Hold the receiver's left antenna on a racing quadcopter, clear of the propellers. The datum is the top of the left rear post, on its axis, with the top plate lying directly on it.

- The post is 6 mm across for its top 7 mm, then narrows to 4.6 mm. The holder is pushed on by hand before the top plate and has no fasteners.
- The top plate ends in a round ear of 4.2 mm radius about the same axis. The antenna has to pass outside it.
- The antenna sits in a stiff tube of 3 to 3.2 mm and must point up and back at 45°. Its coax, thinner than 2 mm, comes from below.

The tube should pull out in a crash before it breaks, yet stay put in flight. The shop's printers cannot run flexible plastic. 1,000 a year.

One soft piece can grip both the post and the tube by stretching, so I choose TPU. It is injection moulded, as it cannot be printed here, and the block has 1° of draft.

The collar is 9.6 mm across and 9.6 mm tall, with a 5.8 mm bore that grips the post's top 7 mm. A block on its outer side carries the socket, raked at 45°. The socket's axis lies 6 mm out from the post, so even a 3.2 mm tube passes 6 − 1.6 − 4.2 = 0.2 mm outside the ear. The block's top stays about 1 mm under the plate.

The socket is 2.8 mm across and 5.4 mm deep, with a mouth opened to 3.3 mm so that the tube finds its way in. The program's 5.5 and 3.5 mm count from the block's end before draft, which takes 0.1 mm off it there. The tube stops on the floor, and a 2 mm hole lets the coax through. Nothing locks the tube, so a hard pull frees it. The grip needs a test with both tube sizes.

The model, in CadQuery:

```python
"""Left antenna holder. Its socket rakes the receiver's antenna tube up and back; the tube stops on its floor, and the coax passes through."""

import cadquery as cq

LEAD_IN = 0.3  # at the mouths of bores
POST_D = 6
DRAFT = 1
SLEEVE_BORE = POST_D - 0.2  # stretched over its standoff by hand
COLLAR_D, COLLAR_H = 9.6, 9.6
HOLDER_W, HOLDER_T, HOLDER_LENGTH, HOLDER_CORNER_R = 5.6, 5.6, 8, 1.2
HOLDER_AT, HOLDER_RAKE = (6, 0.3, -6), 45
ANTENNA_BORE, ANTENNA_MOUTH, ANTENNA_DEPTH, COAX_BORE = 2.8, 3.5, 5.5, 2  # stretches over a 3 mm or 1/8 inch antenna tube
HOLDER_MOUTH = (
    cq.Workplane("XY", origin=HOLDER_AT)
    .transformed(rotate=(HOLDER_RAKE - 90, 0, 0))
    .workplane(offset=HOLDER_LENGTH / 2)
)


def antenna_holder_body():
    """A collar under the top plate, with a raked block that blends into it."""
    block = (
        cq.Workplane("YZ", origin=(0, HOLDER_AT[1], HOLDER_AT[2]))
        .transformed(rotate=(0, 0, HOLDER_RAKE))
        .rect(HOLDER_LENGTH, HOLDER_T)
        .extrude(HOLDER_AT[0] + HOLDER_W / 2, taper=DRAFT)
        .faces(">X")
        .edges(cq.selectors.LengthNthSelector(-1))
        .fillet(HOLDER_CORNER_R)
    )
    collar_zone = cq.Workplane("XY", origin=(0, 0, -COLLAR_H)).box(
        4 * COLLAR_D, 4 * COLLAR_D, COLLAR_H, centered=(True, True, False)
    )
    collar = cq.Workplane("XY").circle(COLLAR_D / 2).extrude(-COLLAR_H)
    return (
        block.intersect(collar_zone)
        .union(collar)
        .faces("<Z")
        .workplane(origin=(0, 0, 0))
        .cskHole(SLEEVE_BORE, SLEEVE_BORE + 2 * LEAD_IN, 90)
    )


result = (
    antenna_holder_body()
    .copyWorkplane(HOLDER_MOUTH)
    .cskHole(ANTENNA_BORE, ANTENNA_MOUTH, 90, ANTENNA_DEPTH)
    .copyWorkplane(HOLDER_MOUTH)
    .hole(COAX_BORE)
)
```
